Two of these, one from each side, tie a toy robot's two back beams together through a sleeve.

- Datum: the beam's outer face. The beam is 7.8 mm wide, with a 4.9 mm hole sunk 6.2 × 0.8 mm at both ends.
- The sleeve, also bored 4.9 mm, begins 8.0 mm in. It has a catch window from 15.0 to 16.8 mm. The opposite pin comes almost to the middle, at 15.9 mm.
- The pin must sit tight in the beam, and catch both behind the beam and in the window.
- Outside the beam it needs a grip for fingers, and a socket for a cross axle 4.7 mm across with 1.85 mm arms, which other models use.
- An arm swings past 8.2 mm outside the beam.
- A child fits and removes it by hand, with no more than 15 N, many times over.
- 120,000 a year.

A pin that springs many times wants a tough, slippery plastic, so it is moulded in acetal.

The shank is 4.94 mm in a 4.9 mm hole, which makes it tight. It ends 15.6 mm inside the beam's face, short of the opposite pin. Each leg has two low barbs, 5.1 mm across. One opens in the sinking behind the beam, the other in the sleeve's window. Their ramps are 25° going in and 30° coming out, so the pin comes out again by hand.

Both pairs of barbs have to spring. The 1 mm slit therefore runs from the tip to well below the inner pair, close to the collar, and the shank is bored 3.1 mm at its tip. Whether the force stays under 15 N must be tested.

The tip pair holds far less than the inner pair. It stands 14 mm from the slit's foot, the inner pair 6 mm, so it springs with (6/14)³, or 8%, of the force: under 1 N against 8 to 12 N. A pull that parts the beams comes on the bush, and so on the tip pair alone. The pins therefore miss the first thing that the brief asks: they do not tie the beams, but only line them up and keep the sleeve in place. In the robot the hub's lid holds the beams together, as each is pressed on eight of its studs, and so does the brick of 2 × 4 studs that is pressed across both. A model whose beams do not stand on such a lid may not leave that brick out.

Outside is a bush 7.3 mm across and 7.8 mm long, which clears the arm by 0.3 mm. It has a cross socket, 1.8 mm in the arms to grip the axle, and a short slot through its side.

CAD program (build123d, mm):

```python
"""Stop pin. A tight pin two studs long toward +z, on a slotted bush with an axle socket; its slit runs on past the middle barbs, so that they spring too.
z = 0 is the bush's inner end, which stands 0.1 outside the beam's outer face."""

import math
from build123d import *

PITCH = 8.0
PLAY = 0.1                  # off each side of a brick
WALL = 1.2
SINK_H = 0.8
TIGHT_PIN_D = 4.94
PIN_BORE = 3.1
PIN_COLLAR_D = 5.9
PIN_END = 7.7               # from the bush, for a pin one stud long; this one is a PITCH longer
PIN_BARB_D, PIN_BARB_W = 5.1, 2.6       # low ridges on the middle of each leg: the pair next to the bush takes 7 to 10 N in, 8 to 12 N out, at 1% strain; the tip pair under 1 N
PIN_LEAD, PIN_RETURN = 25, 30           # degrees of its two ramps
PIN_CREST = 7.3             # of the barb, just past the end of the hole
PIN_SLIT = (1.0, 6.4)       # wide, deep in a pin one stud long; here it is a PITCH deeper
AXLE_HOLE = (4.8, 1.8)
BUSH_D = 7.3
BUSH_SLOT = 4.4             # long, in the stop pin's bush
LEAD_IN = 0.4
SLIT = 1.0
BASE = (Align.CENTER, Align.CENTER, Align.MIN)


def length(studs):
    return studs * PITCH - 2 * PLAY


def cross(across, arm):
    with BuildSketch() as section:
        Rectangle(across, arm)
        Rectangle(arm, across)
    return section.sketch


def slot(wide, start, end):
    """A round-ended slit along z, right through along y."""
    with BuildPart() as cut:
        with BuildSketch(Plane.XZ):
            with Locations((0, (start + end) / 2)):
                SlotOverall(end - start, wide, rotation=90)
        extrude(amount=PITCH, both=True)
    return cut.part


def pin_end(d, longer=0.0):
    """Half a pin: collar, split shank, and on each leg a barb that cams into its hole and out again; a longer pin has a second one."""
    end, barb = PIN_END + longer, PIN_BARB_D / 2
    lead, back = (math.tan(math.radians(angle)) for angle in (PIN_LEAD, PIN_RETURN))
    with BuildPart() as half:
        with BuildSketch(Plane.XZ):
            with Locations(*[(0, PIN_CREST + z) for z in sorted({0.0, longer})]):
                Polygon((0, -barb / back), (barb, 0), (0, barb / lead), align=None)
        revolve(axis=Axis.Z)
        Box(PITCH, PIN_BARB_W, end, align=BASE, mode=Mode.INTERSECT)
        with BuildSketch(Plane.XZ):
            Polygon((0, 0), (PIN_COLLAR_D / 2, 0), (PIN_COLLAR_D / 2, SINK_H), (d / 2, SINK_H), (d / 2, end - LEAD_IN), (d / 2 - LEAD_IN * lead, end), (0, end), align=None)
        revolve(axis=Axis.Z)
        with Locations((0, 0, longer)):
            Cylinder(PIN_BORE / 2, PIN_END, align=BASE, mode=Mode.SUBTRACT)
        add(slot(PIN_SLIT[0], PIN_END - PIN_SLIT[1], end + PITCH), mode=Mode.SUBTRACT)
    return half.part


with BuildPart() as piece:
    add(pin_end(TIGHT_PIN_D, PITCH))
    with Locations((0, 0, WALL)):
        Cone(PIN_BORE / 2 - 2 * PLAY, PIN_BORE / 2, PITCH - WALL, align=BASE, mode=Mode.SUBTRACT)
    with Locations((0, 0, -length(1))):
        Cylinder(BUSH_D / 2, length(1), align=BASE)
    extrude(Plane.XY.offset(-WALL) * cross(*AXLE_HOLE), amount=-PITCH, mode=Mode.SUBTRACT)
    add(slot(SLIT, -(length(1) + BUSH_SLOT) / 2, -(length(1) - BUSH_SLOT) / 2), mode=Mode.SUBTRACT)

result = piece.part
```
